- Belly piece of an eight-rotor drone: holds four legs and a 2 kg load, and houses the load release.
- Datum: flat frame underside z = 0, x left, y aft.
- Frame: M3 from above at (±26.4, -7); from below at (±12, ±49.5), (0, ±49.5), (±8.5, ±74.5); 3 mm dowels at (±16, 59).
- Legs: 7 mm tubes from (±9, ±60.5, -3.5), splayed 23° sideways and 22° lengthways; each replaceable alone. 145 N up at each foot, 190 mm down the tube.
- Load: 45 mm tube on straps 20 x 1.6, or 40 N on a 3 mm cord loop.
- Battery straps, same size, cross under the frame at y = ±34.
- Servo: 29 x 13, 40 over its ears; shaft along y at x = 0, z = -20.5, 7 from the case's left end; ears from y = -23, case y -43 to -16. It lies on 2 mm foam squeezed to 1.4; a separate cap, shut in under the frame, holds it and the hook's axle down.
- Hook: 13 mm radius, y 1 to 7, on a 3 x 20 axle.
- Propellers: 89 mm radius about (±115, ±96), z -36 to -25.
- 150 a year.

The legs decide this piece. In a landing each foot bends its tube with 145 x 0.51 x 160 mm = 12 N m, which presses on the socket's mouth with about 600 N. So the sockets are 30 deep, closed all round, with 3 mm of wall at the mouth. I print in carbon-filled PLA with the top face on the bed and the sockets opening upward. A mould for so many slanted holes would not pay at 150 a year.

A set screw holds each leg. It is reached from the load strap's groove, so a broken leg is changed without opening anything.

The body is 61 wide and tapers from y = ±55, which clears the propellers by 5 mm. Underneath is a saddle of 27 mm radius. The load straps run in snug slots, 20.8 wide, and down behind bars that keep slack out of the blades.

The servo and hook drop in from above. The axle has a seat on each side of the hook, so the cradle and not the servo takes the 40 N. A funnel in the saddle leads the cord in, with the finger in view.

The part in CadQuery (millimetres):

```python
"""Cradle. Belly piece: leg sockets, a saddle for the load, ways for four straps, and the release."""

from math import cos, radians, sin, tan
import cadquery as cq

FIT = 0.2  # play a side between printed pieces
SIDES = (1, -1)
POST_Y = -7
LUG_X = 26.4
FLANGE_SEAT = (7.4, 1.8)
TRAY_BOLT = (12, 49.5)
M3_CLEAR = 3.4
M3_COARSE = 3.6
DOWEL_D = 3
DOWEL_SLIP = 3.2
CRADLE_DOWEL, CRADLE_DOWEL_L = (16, 59), 10
ROOT_BOLTS = ((0, TRAY_BOLT[1]), (8.5, 74.5), (-8.5, 74.5))
FOAM_ROOM = 1.4
STRAP_W, STRAP_T, STRAP_Y = 20, 1.6, 34
CRADLE_X, CRADLE_H, CRADLE_SIDE, CRADLE_CORNER, CRADLE_END = 30.5, 48, 55, (19, 77), 82
SADDLE_R, SADDLE_TOP = 27, -34  # a load that fills it passes between the legs
LOAD_STRAP_Y, LOAD_STRAP_Z = 45, -9
STRAP_BED, KEEPER_Z = 26, (-40, -34)  # the load straps run down in grooves, and behind a bar just under the propellers
WINDOW_Y = (26, 43.5)
INSERT_D, INSERT_L = 4, 6
LEG_D = 7
LEG_SOCKET = 7.2
LEG_TOP = (9, 60.5, -3.5)
SOCKET_DEPTH = 30
SOCKET_WALL = 3
LEG_SPLAY = 23
LEG_RAKE = 22
LEG_SCREW_AT, LEG_SCREW_TURN, LEG_SCREW_WAY = 20, -56, 4.6  # depth in the socket; its heading, into the load strap's groove; the bore that leads to it
LEG_INSERT = 2
SERVO_L, SERVO_W, SERVO_AXIS, SERVO_EARS, SERVO_EAR_T = 29, 13, 7, 40, 2.5
SERVO_UP = 7
SERVO_Y = -23
SERVO_Z = -20.5
HOOK_Z = 24
HOOK_T = 6
HOOK_R = 13
HOOK_HUB = 8
HOOK_PLAY = 0.3
AXLE_L = 20
AXLE_SEAT = 3.3
AXLE_Z = HOOK_Z + (HOOK_T - AXLE_L) / 2
LOOP_SLOT, LOOP_FUNNEL = (3, 4), 3.5  # half its width, and its length each side of the hook: for a loop of 3 mm cord


def slab(x, y, z, plane="XY"):
    """A box between two x, two y and two z."""
    return (
        cq.Workplane(plane)
        .workplane(offset=min(z))
        .moveTo(sum(x) / 2, sum(y) / 2)
        .rect(abs(x[1] - x[0]), abs(y[1] - y[0]))
        .extrude(abs(z[1] - z[0]))
    )


def rod(d, z, at=((0, 0),), plane="XY"):
    """Upright cylinders between two z."""
    return cq.Workplane(plane).workplane(offset=min(z)).pushPoints(at).circle(d / 2).extrude(abs(z[1] - z[0]))


def both_ways(size):
    return -size, size


def polar(r, angle):
    return r * cos(radians(angle)), r * sin(radians(angle))


def aimed(origin, way, across):
    """z along way, x as near to across as it can be."""
    way, across = way.normalized(), cq.Vector(across)
    return cq.Plane(origin, across - way * way.dot(across), way)


def leg_way(sx, sy):
    return cq.Vector(sx * tan(radians(LEG_SPLAY)), sy * tan(radians(LEG_RAKE)), -1).normalized()


def leg_place(sx, sy, along=0):
    """The point so far down the leg from the floor of its socket."""
    return cq.Vector(sx * LEG_TOP[0], sy * LEG_TOP[1], LEG_TOP[2]) + leg_way(sx, sy) * along


def leg_screw_place(sx, sy):
    """z = 0 on the leg's skin, z square to the leg and out along its set screw."""
    (x, y), leg = polar(1, LEG_SCREW_TURN), leg_way(sx, sy)
    out = cq.Vector(sx * x, sy * y, -(sx * x * leg.x + sy * y * leg.y) / leg.z).normalized()
    return aimed(leg_place(sx, sy, LEG_SCREW_AT) + out * (LEG_D / 2), out, leg)


CORNERS = [(sx, sy) for sy in (-1, 1) for sx in SIDES]
TRAY_BOLTS = [(sx * TRAY_BOLT[0], sy * TRAY_BOLT[1]) for sx, sy in CORNERS]
ROOT_SPOTS = [(x, sy * y) for sy in (-1, 1) for x, y in ROOT_BOLTS]
CRADLE_DOWELS = [(sx * CRADLE_DOWEL[0], CRADLE_DOWEL[1]) for sx in SIDES]


def along_servo(start, end):
    """The y between which two lengths along the servo's shaft lie."""
    return SERVO_Y + start, SERVO_Y + end


cx, cy = CRADLE_CORNER
half, snug, webbing_room = STRAP_W / 2 + 1, STRAP_W / 2 + 2 * FIT, STRAP_T + 2 * FIT
roof, notch = LOAD_STRAP_Z + webbing_room, LEG_SOCKET / 2 + 0.5
cradle = (
    cq.Workplane("XY")
    .moveTo(CRADLE_X, -CRADLE_SIDE)
    .lineTo(CRADLE_X, CRADLE_SIDE)
    .lineTo(cx, cy)
    .threePointArc((0, CRADLE_END), (-cx, cy))
    .lineTo(-CRADLE_X, CRADLE_SIDE)
    .lineTo(-CRADLE_X, -CRADLE_SIDE)
    .lineTo(-cx, -cy)
    .threePointArc((0, -CRADLE_END), (cx, -cy))
    .close()
    .extrude(-CRADLE_H)
)
# leg sockets: closed all round to their mouths, below which the legs lie free in notches
for sx, sy in CORNERS:
    mouth = aimed(leg_place(sx, sy, SOCKET_DEPTH), leg_way(sx, sy), (sx * (cy - CRADLE_SIDE), sy * (CRADLE_X - cx), 0))
    cradle = (
        cradle.union(rod(LEG_SOCKET + 2 * SOCKET_WALL, (LEG_D - SOCKET_DEPTH, 0), plane=mouth))
        .cut(rod(2 * notch, (0, CRADLE_H), plane=mouth))
        .cut(slab((0, 2 * LEG_D), both_ways(notch), (0, CRADLE_H), mouth))
        .cut(rod(LEG_SOCKET, (-SOCKET_DEPTH, 0), plane=mouth))
    )
cradle = (
    cradle.edges("%CIRCLE")
    .filter(lambda e: e.radius() < LEG_D / 2 + FIT and e.Center().z < LEG_TOP[2] - SOCKET_DEPTH / 2)
    .chamfer(0.3)
)
cradle = cradle.cut(
    cq.Workplane("XZ", origin=(0, 0, SADDLE_TOP - SADDLE_R)).circle(SADDLE_R).extrude(1.5 * CRADLE_END, both=True)
)
for sy in SIDES:  # slots for 20 mm webbing; the load straps' are snug, so that an open strap stays in
    across, strap = both_ways(CRADLE_X), (sy * (LOAD_STRAP_Y - snug), sy * (LOAD_STRAP_Y + snug))
    cradle = (
        cradle.cut(slab(across, (sy * STRAP_Y - half, sy * STRAP_Y + half), (-webbing_room, 0)))
        .cut(slab(across, strap, (LOAD_STRAP_Z, roof)))
        .cut(slab(both_ways(cx), [sy * y for y in WINDOW_Y], (-CRADLE_H, 0)))  # to thread them
        .cut(slab(both_ways(cx), strap, (-CRADLE_H, roof)))
    )
    for sx in SIDES:
        cradle = cradle.cut(slab((sx * STRAP_BED, sx * (STRAP_BED + webbing_room)), strap, KEEPER_Z))
        for z in ((-CRADLE_H, KEEPER_Z[0]), (KEEPER_Z[1], roof)):
            cradle = cradle.cut(slab((sx * STRAP_BED, sx * CRADLE_X), strap, z))
cradle = (
    cradle.cut(rod(INSERT_D, (0, -INSERT_L - 1.6), [(sx * LUG_X, POST_Y) for sx in SIDES]))
    .cut(rod(M3_COARSE, (0, roof), TRAY_BOLTS + ROOT_SPOTS))
    .cut(rod(FLANGE_SEAT[0], (roof + FLANGE_SEAT[1], -CRADLE_H), TRAY_BOLTS + ROOT_SPOTS))
    .cut(rod(DOWEL_SLIP, (0, -CRADLE_DOWEL_L / 2 - 2 * FIT), CRADLE_DOWELS))
)
# a set screw behind the load strap holds each leg, so that a broken one is changed in the field
for corner in CORNERS:
    screw = leg_screw_place(*corner)
    cradle = (
        cradle.cut(rod(M3_CLEAR, (-LEG_D / 2, LEG_INSERT), plane=screw))
        .cut(rod(INSERT_D, (LEG_INSERT, LEG_INSERT + INSERT_L), plane=screw))
        .cut(rod(LEG_SCREW_WAY, (LEG_INSERT + INSERT_L, CRADLE_X), plane=screw))
    )
# release: pocket for the servo with its ears and lead
bay, middle, room = (SERVO_Z - SERVO_W / 2 - FOAM_ROOM, 0), SERVO_AXIS - SERVO_L / 2, HOOK_R + 2 * HOOK_PLAY
cradle = (
    cradle.cut(slab((SERVO_AXIS - SERVO_L - FIT, SERVO_AXIS + FIT), (-WINDOW_Y[1], SERVO_Y + SERVO_UP + FIT), bay))
    .cut(slab((middle - SERVO_EARS / 2 - FIT, middle + SERVO_EARS / 2 + FIT), along_servo(-FIT, SERVO_EAR_T + FIT), bay))
    .cut(slab((SERVO_AXIS, room), (-WINDOW_Y[0], SERVO_Y + SERVO_UP + FIT), (SERVO_Z + SERVO_W / 2, 0)))
)
# room for horn and hook, and a seat for the axle on each side of the hook
(slot, beside), hook = LOOP_SLOT, along_servo(HOOK_Z - HOOK_PLAY, HOOK_Z + HOOK_T + HOOK_PLAY)
axle, hub = along_servo(AXLE_Z - FIT, AXLE_Z + AXLE_L + HOOK_PLAY), HOOK_HUB / 2 + HOOK_PLAY
cradle = (
    cradle.cut(slab(both_ways(room), (SERVO_Y + SERVO_UP + FIT, axle[0]), bay))
    .cut(slab(both_ways(room), (axle[0], hook[0]), (SERVO_Z + DOWEL_D, 0)))
    .cut(slab(both_ways(hub), (hook[1], axle[1]), (SERVO_Z + AXLE_SEAT / 2, 0)))
)
for r, y in ((room, hook), (hub, along_servo(HOOK_Z - beside, HOOK_Z)), (AXLE_SEAT / 2, axle)):
    cradle = cradle.cut(slab(both_ways(r), y, (SERVO_Z, 0))).cut(
        cq.Workplane("XZ", origin=(0, y[1], SERVO_Z)).circle(r).extrude(y[1] - y[0])
    )
# the load's loop comes in through a funnel in the saddle, in which the finger is in plain sight
loop = along_servo(HOOK_Z - beside, HOOK_Z + HOOK_T + beside)
flare = 2 * LOOP_FUNNEL * tan(radians(40))
cradle = cradle.cut(slab(both_ways(slot), loop, (SADDLE_TOP, SERVO_Z + AXLE_SEAT / 2))).cut(
    cq.Workplane("XY", origin=(0, sum(loop) / 2, SADDLE_TOP + LOOP_FUNNEL))
    .rect(2 * slot, loop[1] - loop[0])
    .workplane(offset=-2 * LOOP_FUNNEL)
    .rect(2 * (slot + flare), loop[1] - loop[0] + 2 * flare)
    .loft(ruled=True)
)

result = cradle
```
